Two cross members join the side rails of a treatment chair's base and carry its lift tower. The rails' inner faces are 340 mm apart, and the rails are 40 mm high; top and bottom must be flush with them. Two upright plates are welded on top, 117 mm each side of the middle.

On the front member, the lift actuator's two lugs, 17.5 mm each side of the middle, push 3.9 kN rearward and 4.3 kN down, while the plates add 4.5 kN down between them. The rear member carries an electrical box, held from above by four M5 screws at 104 mm each side of the middle and 13 mm before and behind the centreline. The inside can't be reached once welded. The chair stands indoors; 2,000 members are needed a year.

A closed box section suits a member that is bent both ways and twisted by the lugs. I take 50 x 40 x 2.5 mm structural steel tube, sawn square to 340 mm so that it butts between the rails and lies flush with them.

Treated as a beam resting freely on the rails, the front member sees about 445 Nm vertically and 300 Nm horizontally. With section moduli of 4.99 and 5.65 cm³, rounded corners allowed for, that makes 89 + 53 = 142 MPa, well below the yield of 355.

The wall is too thin for M5 threads and there is no access for nuts, so four 7 mm holes in the top wall take blind rivet nuts. Their 10 mm heads reach 18 mm from the centreline, inside the flat that ends at 20 mm. Both members are drilled alike, although only the rear one uses the holes: one part, one jig, and no wrong one to weld in. The tube is coated with its frame.

CAD program (FreeCAD, mm):

```python
"""Tower tube."""

import FreeCAD as App
import Part
from FreeCAD import Vector

BASE_TUBE = (50, 40, 2.5)
RIVET_NUT = 7
BASE_RAIL_Y = 195
CORNERS = [(sx, sy) for sx in (-1, 1) for sy in (-1, 1)]
TRAY_SCREW_Y = 104
TRAY_SCREW_PITCH = 26
BASE_CROSS = (BASE_TUBE[0] / 2 - BASE_RAIL_Y, BASE_RAIL_Y - BASE_TUBE[0] / 2)
stock = BASE_TUBE
span = BASE_CROSS
down = [(sx * TRAY_SCREW_Y, sy * TRAY_SCREW_PITCH / 2) for sx, sy in CORNERS]

wide, high, wall = stock
length = span[1] - span[0]
bore = Part.makeBox(
    length, wide - 2 * wall, high - 2 * wall, Vector(span[0], wall - wide / 2, wall - high)
)
bore = bore.makeFillet(wall, [e for e in bore.Edges if e.BoundBox.XLength > length / 2])
part = Part.makeBox(length, wide, high, Vector(span[0], -wide / 2, -high))
part = part.makeFillet(2 * wall, [e for e in part.Edges if e.BoundBox.XLength > length / 2])
part = part.cut(bore)
for x, y in down:
    part = part.cut(Part.makeCylinder(RIVET_NUT / 2, 5, Vector(x, y, 0), Vector(0, 0, -1)))

result = part
Part.show(result)
```
